Under each arm of a toy quadcopter a small lamp must be visible from both sides at dusk, through a cover that also keeps fingers and dirt out. Counting along the arm from the craft's centre, with heights from the shells' seam, the light comes down through a 5 mm hole at 125 mm in the arm's flat underside, which lies at -7.5 mm and is at least 10.4 mm wide. A rib screwed on from below leaves a hollow for the cover, from 104 to 138.7 mm and down to -19 mm, and has a channel 6.2 mm wide along its middle; it presses the cover against the arm, so no other fixing is needed. Knocks from rough landings reach it through the rib, and the yearly number is 400,000.

The rib already traps this piece, so I give it no screw or clip. It is a hollow boat of pale blue polycarbonate, transparent and tough, open toward the lamp. Its rim lies flat on the arm.

It is 10.4 mm wide at the rim, wider than the rib below, so light leaves along both sides. A keel 9 mm long and 5.4 mm wide drops into the rib's channel and stops the lens from shifting sideways.

The bottom wall is 1.05 mm. The sides are 1.45 mm, so that 1.05 mm remains behind a decorative step 0.4 mm deep. Bevels of 0.9 mm soften the lower edges.

The sides lean inward going down, and the hollow opens upward, so a plain two-plate mould releases it. The mould is polished for clarity. The gate sits at the rim, where the arm hides its mark.

CAD program (build123d, mm):

```python
"""Lens."""

import math
from functools import cache
from build123d import *

DRAFT = 1
FLOOR = -7.5
LENS_SIDE = ((138.7, FLOOR), (131.8, -19), (118, -16), (104, FLOOR))
LENS_HALF, LENS_LEAN, LENS_WALL, LENS_BEVEL, LENS_STEP_H = 5.2, 0.05, 1.05, 0.9, 0.4
LENS_STEP = ((133.5, -6), (123, -20), (145, -20), (145, -6))
LENS_KEEL = (120, 129, 5.4, 1.3)  # from, to, width, depth


def slope(degrees):
    return math.tan(math.radians(degrees))


def level(z):
    return Plane.XY.offset(z)


class Block(BasePartObject):
    """A rib or pocket along Z: length by width at tip, and larger toward root by its draft."""

    def __init__(self, length, width, tip, root, draft=0, mode=Mode.ADD):
        grown = 2 * abs(root - tip) * slope(draft)
        ends = [Wire.make_rect(length, width, level(tip)), Wire.make_rect(length + grown, width + grown, level(root))]
        super().__init__(Part([Solid.make_loft(ends, ruled=True)]), mode=mode)


def across(outline, half=40):
    """An outline in the XZ plane, drawn out to both sides."""
    with BuildPart() as prism:
        with BuildSketch(Plane.XZ):
            Polygon(*outline, align=None)
        extrude(amount=half, both=True)
    return prism.part


def facetted(facets, inset=0, size=700):
    """The solid behind planes (point, outward normal) and their mirror images across XZ."""
    with BuildPart() as solid:
        Box(size, size, size)
        for (x, y, z), (a, b, c) in facets:
            for side in (1, -1) if b else (1,):
                split(bisect_by=Plane((x, side * y, z), z_dir=(a, side * b, c)).offset(-inset), keep=Keep.BOTTOM)
    return solid.part


def lens_profile(inset=0):
    front, toe, middle, rear = (Vector(p) for p in LENS_SIDE)
    with BuildPart() as profile:
        with BuildSketch(Plane.XZ):
            with BuildLine():
                ThreePointArc(toe, middle, rear)
                Polyline(rear, rear + Vector(-3, 3), front + (front - toe) * 0.3, toe)
            make_face()
            if inset:
                offset(amount=-inset, kind=Kind.INTERSECTION)
        extrude(amount=10, both=True)
    return profile.part


def lens_body(inset=0):
    with BuildPart() as body:
        add(lens_profile(inset))
        add(facetted([((0, LENS_HALF, FLOOR), (0, 1, -LENS_LEAN))], inset * (1 + LENS_STEP_H / LENS_WALL)), mode=Mode.INTERSECT)
        chamfer([edge for edge in body.edges() if abs(edge.center().Y) > 1 and edge.center().Z < FLOOR], LENS_BEVEL)
    return body.part


@cache
def make_lens():
    start, end, width, depth = LENS_KEEL
    with BuildPart() as step:
        add(across(LENS_STEP))
        add(facetted([((0, LENS_HALF - LENS_STEP_H, FLOOR), (0, 1, -LENS_LEAN))]), mode=Mode.SUBTRACT)
    with BuildPart() as lens:
        with Locations(((start + end) / 2, 0)):
            Block(end - start, width, LENS_SIDE[1][1] - depth, FLOOR - 5, DRAFT)
        add(lens_profile(-depth), mode=Mode.INTERSECT)
        add(lens_body())
        split(bisect_by=level(FLOOR), keep=Keep.BOTTOM)
        add(lens_body(LENS_WALL), mode=Mode.SUBTRACT)
        add(step.part, mode=Mode.SUBTRACT)
    return lens.part


result = make_lens()
```
